A touch display has to be held and sealed behind the window of an outdoor control panel. No screws or frame are available for it.

- Panel front: ASA. Round the window is a recess 89.6 × 71.6 mm, corner radius 3.2 mm, 0.6 mm deep. At the recess's floor the window measures 82.7 × 66.7 mm.
- Display: glass, 90 × 72 mm, lying flat against the rim of the recess. The key board, fixed 4 mm behind the rim, lies against its back and keeps it there.
- Keep out rain and dust to IP54.
- From −20 to 50 °C the plastic moves about ten times as much as the glass; the joint must neither let go nor strain the display.
- Nothing may show in the window.
- 2,500 panels a year.

Holding, sealing and giving way can all be one piece: a closed frame of double-sided foam tape. A bead of hard adhesive would seal as well, but would pass the plastic's movement on to the glass.

The tape is 0.8 mm thick in a recess of 0.6 mm, so the display squeezes it by a quarter when it meets the rim. In 40 K of cooling the ASA shrinks about 45 × 86e-6 × 40 = 0.15 mm more than the glass at each end. Across 0.6 mm of foam that is a shear of a quarter, which soft foam takes.

Outside it is 89.2 × 71.2 mm, 0.2 mm clear of the recess on each side. The band is 1.7 mm wide, which leaves an opening of 85.8 × 67.8 mm. That is 1.55 mm outside the window's edge at the sides and 0.55 mm above and below. Even laid 0.2 mm off centre, the tape stays 0.35 mm outside the edge, which leaves room for the die's tolerance and the foam's bulge. A band of 2.2 mm would clear the edge by only 0.05 mm above and below, and off centre it would show by 0.15 mm. The tape is cut in one piece on a steel-rule die, so no corner has a joint that could leak.

The part in CadQuery (millimetres):

```python
"""Display tape."""

import cadquery as cq

SCREEN = (82, 66)
TAPE = (SCREEN[0] + 7.2, SCREEN[1] + 5.2)
TAPE_W = 1.7  # narrow enough to stay out of the window when laid off centre
TAPE_T = 0.8


def frame_gasket(w, h, r, wide, thick):
    window = (
        cq.Workplane("XY")
        .rect(w - 2 * wide, h - 2 * wide)
        .extrude(thick)
        .edges("|Z")
        .fillet(max(r - wide, 0.5))
    )
    return cq.Workplane("XY").rect(w, h).extrude(thick).edges("|Z").fillet(r).cut(window)


result = frame_gasket(*TAPE, 3, TAPE_W, TAPE_T)
```
